Fixed half of the folding joint in a drone's arm; 18,000 a year. Datum: on the arm's axis at the pivot's station; x outward, y to the folding side, z up; mm.

- Inner tube: eight-sided, 35 across flats, 1.5 wall, ends at x = −10.
- Swinging half: turns on an upright M5 bolt at (0, 24), from straight to 113°, with a stop at both ends. Its knuckle is 31.6 high. Its round shank, 35 across at x = 8.5 and 35.8 at x = 46, nests in this part.
- Locking sleeve: screws over both halves from outside. Thread 43.6 across, pitch 4, between x = 15 and 28; then a 6° taper, 9 long, down to 38.8 across at x = 46.
- Parking clip: swings on an upright M4 bolt at (0, −32), with 22.1 between its knuckles. From pointing along −x it turns anticlockwise, and stops after 141°.
- The arm's cable passes through the middle.
- Load: 43 N m of upward bending.
- Outdoors, spray mist.

Tube socket, fork, thread and clip lug in one piece, 18,000 times a year, point to a moulding. Glass-filled nylon gives it stiffness.

The mould parts level through the tube's axis. The nose is only a half-round, on the side away from the pivot. The same parting divides its outside thread, which therefore draws without unscrewing. Slides form the tube's socket and the nose with its fork.

The tube sits 56 mm deep. There, 43 N m makes at least 43 / 0.056 = 0.8 kN at the socket's ends, so the barrel is 43 mm across, which leaves 3.9 over the flats. Eight rivets hold the tube.

The ears are 9 mm thick and pocketed from outside, to keep walls even. They only guide the folding: in flight the half-round nose takes the load, and the sleeve holds the shank in it. At the thread's root the nose is 41 across and 35 inside; half such a ring has a section modulus of 1,590 mm³, so 43 N m makes 27 MPa, against some 100 that damp glass-filled nylon bears. The fork's back wall, at x = −7, stops the folded arm, and a small ledge beside the lug stops the clip.

CAD program (build123d, mm):

```python
"""Hinge root."""

from functools import cache
from math import cos, radians, sin, tan
from build123d import *

DRAFT = 1
RIB_DRAFT = 0.6
DIE_DRAFT = 2.5
INNER_AF = 35
INNER_CORNER = 4
INNER_TO = 320
TUBE_PLAY = 0.2
PIVOT_X = 330
PIVOT_Y = 24
PIVOT_D = 5
BARREL_D, BARREL_L, BARREL_BORE = 43, 66, 33.5
JOINT_X = 8.5
NOSE_X = 46
SHANK_ROOT_D = 35
SHANK_D = 35.8
LOCK_FROM = 15
LOCK_TO = 28
LOCK_PITCH = 4
LOCK_D = 43.6
LOCK_DEPTH = 1.3
LOCK_GROOVES = 6
THREAD_TIP = 1.5
THREAD_FLANK = 30
NOSE_TIP_D = 38.8
WEDGE_L = 9
WEDGE = 6
EAR_IN, EAR_OUT, EAR_SEAT, EAR_POCKET, EAR_WEB = 16, 25, 23.5, 5.5, 2
HEEL = 7
HINGE_RIVETS = (-54, -22)
RIVET_HOLE = 3.3
CLIP_Y = -32
CLIP_T = 8
CLIP_BOSS_D = 10
CLIP_LUG = 11
CLIP_NECK = 5
CLIP_RANGE, CLIP_STOP_L, CLIP_STOP_H = (-9, 141), 8.5, 2.2
CUT = Mode.SUBTRACT
X, Y, Z = Vector(1, 0, 0), Vector(0, 1, 0), Vector(0, 0, 1)


def slope(angle):
    return tan(radians(angle))


def at_angle(radius, angle, aside=0):
    """The point at that radius and angle, moved aside anticlockwise."""
    c, s = cos(radians(angle)), sin(radians(angle))
    return radius * c - aside * s, radius * s + aside * c


def level(z):
    return Plane.XY.offset(z)


def outline(points, radius=0):
    """A polygon sketch, with its corners rounded if a radius is given."""
    with BuildSketch() as sketch:
        Polygon(*points, align=None)
        if radius:
            fillet(sketch.vertices(), radius)
    return sketch.sketch


def octagon(flats, corner=0):
    with BuildSketch() as sketch:
        RegularPolygon(flats / 2, 8, major_radius=False, rotation=22.5)
        if corner:
            fillet(sketch.vertices(), corner)
    return sketch.sketch


def tube_seat(floor, way, length, cored):
    """The room for an inner tube, from the socket's floor on the x axis: as cored with draft, or as broached."""
    with BuildPart() as room:
        extrude(Plane(X * floor + way * length, Y, -way) * octagon(INNER_AF if cored else INNER_AF + TUBE_PLAY, INNER_CORNER), length, taper=RIB_DRAFT * cored)
    return room.part


def turned(profile, on=Plane.XY, mode=Mode.ADD):
    """Revolves a profile of (radius, height) about the plane's normal."""
    revolve(Plane(on.origin, on.x_dir, -on.y_dir) * outline(profile), Axis(on.origin, on.z_dir), mode=mode)


def boss(at, way, d, length, taper=0, mode=Mode.ADD):
    """A round boss from a point along a direction, narrowing by the taper."""
    turned([(0, 0), (d / 2, 0), (d / 2 - length * slope(taper), length), (0, length)], Plane(at, z_dir=way), mode)


def bore(at, way, d, length, taper=0):
    boss(at, way, d, length, taper, CUT)


def holes(points, z, d, depth):
    """Upright holes from the height z; a negative depth goes down."""
    with BuildSketch(level(z)) as sketch:
        with Locations(*points):
            Circle(d / 2)
    extrude(sketch.sketch, depth, mode=CUT)


def helical(foot, tip, pitch, start, turns, on=Plane.XY, mode=Mode.ADD):
    """A right-handed ridge or groove of trapezoidal section, from the radius of its foot to that of its tip."""
    half = THREAD_TIP / 2 + abs(tip - foot) * slope(THREAD_FLANK)
    section = Plane.XZ * outline([(foot, -half), (tip, -THREAD_TIP / 2), (tip, THREAD_TIP / 2), (foot, half)])
    turn = sweep(section, Edge.make_helix(pitch, pitch, foot), is_frenet=True, mode=Mode.PRIVATE)
    for k in range(turns):
        add(on.offset(start + k * pitch) * turn, mode=mode)


def pockets(cells, z, depth):
    """Drafted cores for the cells of a rib plan, from the face at z toward the arms' level."""
    way = -Z if z > 0 else Z
    faces = [Pos(0, 0, z) * (-cell if z > 0 else cell) for cell in cells if cell.area > 0.75 * cell.outer_wire().length]
    return [Solid.extrude_taper(face, way * depth, RIB_DRAFT) for face in faces]


def both_ways(plan, height, mode=Mode.ADD):
    """Extrudes a plan up and down from the parting at z = 0, with draft."""
    upper = extrude(plan, height, taper=DRAFT, mode=Mode.PRIVATE)
    add([upper, upper.mirror(Plane.XY)], mode=mode)


def hinge_socket():
    """What the slide leaves in the hinge root for the inner tube and the cable."""
    with BuildPart() as room:
        add(tube_seat(INNER_TO - PIVOT_X, -X, BARREL_L + INNER_TO - PIVOT_X, cored=True))
        boss((INNER_TO - PIVOT_X, 0, 0), X, BARREL_BORE, JOINT_X + PIVOT_X - INNER_TO, RIB_DRAFT)
    return room.part


def hinge_fork():
    """The room between the ears; its back wall is the stop for the folded arm."""
    with BuildPart() as room:
        with Locations((-HEEL, 12, 0)):
            Box(BARREL_L, 30, 2 * EAR_IN, align=(Align.MIN, Align.MIN, Align.CENTER))
    return room.part


def lock_thread():
    """Cuts the thread that runs round both halves of a straight hinge."""
    helical(LOCK_D / 2 + 0.3, LOCK_D / 2 - LOCK_DEPTH, LOCK_PITCH, LOCK_FROM - 2.5 * LOCK_PITCH, LOCK_GROOVES, Plane.YZ, CUT)


def shank_r(x):
    """The arm's shank swells by just the draft of the root's nose, so that the two bear on each other all along."""
    return (SHANK_ROOT_D + (SHANK_D - SHANK_ROOT_D) * (x - JOINT_X) / (NOSE_X - JOINT_X)) / 2


def wedge(x):
    """A point of the taper that nose, arm and sleeve share."""
    return NOSE_TIP_D / 2 + (NOSE_X - x) * slope(WEDGE), x


@cache
def hinge_root_blank():
    reach = PIVOT_Y + JOINT_X
    with BuildSketch() as ears:
        add(outline([(-14, 0), (-3, 0), (-3, -EAR_OUT), (JOINT_X - 0.1, -EAR_OUT), (JOINT_X - 0.1, reach), (-10.5, reach)]))
        fillet(ears.vertices().group_by(Axis.Y)[-1].sort_by(Axis.X)[-1], JOINT_X - 0.1)
    with BuildSketch() as lug:
        with Locations((0, CLIP_Y)):
            Circle(CLIP_BOSS_D / 2)
        with Locations((-3, CLIP_Y)):
            Rectangle(CLIP_NECK, 8, align=(Align.MIN, Align.MIN))
    flank = [(x, CLIP_Y + y) for x, y in (at_angle(out, 180 + CLIP_RANGE[1], CLIP_T / 2) for out in (0, CLIP_STOP_L))]
    stop = outline([*flank, (flank[1][0] + 1.3, flank[1][1] + 1.6), (JOINT_X - 0.5, 1 - EAR_OUT), (0, 1 - EAR_OUT)])
    with BuildSketch() as fan:
        add(outline([(-11, 2), (-1, 2), (-1, -1), (JOINT_X - 2.5, -1), (JOINT_X - 2.5, PIVOT_Y - 3), (-4, PIVOT_Y), (-4, reach - 2.5), (-8.5, reach - 2.5)]))
        with Locations((0, PIVOT_Y)):
            Circle(5.5, mode=CUT)
            for angle in (20, 55, 85):
                Rectangle(60, 1.6, rotation=angle, mode=CUT)
    with BuildPart() as nose:
        land = wedge(NOSE_X - WEDGE_L)
        turned([(shank_r(JOINT_X), JOINT_X), (BARREL_D / 2, JOINT_X), (LOCK_D / 2, JOINT_X + 1), (LOCK_D / 2, LOCK_TO - 1), (land[0], LOCK_TO),
                land, wedge(NOSE_X), (shank_r(NOSE_X), NOSE_X)], Plane.YZ)
        lock_thread()
        split(bisect_by=Plane((JOINT_X, -0.3, 0), z_dir=(slope(DRAFT), 1, 0)), keep=Keep.BOTTOM)
    with BuildPart() as root:
        both_ways(ears.sketch, EAR_OUT)
        for side in (1, -1):
            with BuildSketch(Plane((2.7, -16, side * EAR_OUT), X, Z * -side)):
                Rectangle(6, 26)
            extrude(amount=EAR_OUT - EAR_WEB, taper=DRAFT, mode=CUT)
        both_ways(lug.sketch, CLIP_LUG)
        both_ways(stop, CLIP_STOP_H)  # the ledge that halts the clip, 141° round from −x
        boss((-BARREL_L, 0, 0), X, BARREL_D, BARREL_L + JOINT_X)
        for side in (1, -1):
            add(pockets(fan.faces(), side * EAR_OUT, EAR_POCKET), mode=CUT)
            boss((sum(HINGE_RIVETS) / 2, 0, 0), Z * side, 14, BARREL_D / 2 + 0.6, DIE_DRAFT)
            bore((0, CLIP_Y, 0), Z * side, 4 + TUBE_PLAY, CLIP_LUG, -RIB_DRAFT)
            bore((0, PIVOT_Y, side * EAR_OUT), Z * -side, 12, EAR_OUT - EAR_SEAT, DRAFT)
            bore((0, PIVOT_Y, side * EAR_OUT), Z * -side, PIVOT_D - 0.6, EAR_OUT - EAR_IN, DRAFT)
        add(nose.part)
        add(hinge_socket(), mode=CUT)
        add(hinge_fork(), mode=CUT)
    return root.part


with BuildPart() as root:
    add(hinge_root_blank())
    add(tube_seat(INNER_TO - PIVOT_X, -X, BARREL_L, cored=False), mode=CUT)
    holes([(0, PIVOT_Y)], -EAR_OUT, PIVOT_D + 0.1, 2 * EAR_OUT)
    for x in HINGE_RIVETS:
        for way in (Y, Z):
            bore(X * x - way * BARREL_D, way, RIVET_HOLE, 2 * BARREL_D)

result = root.part
```
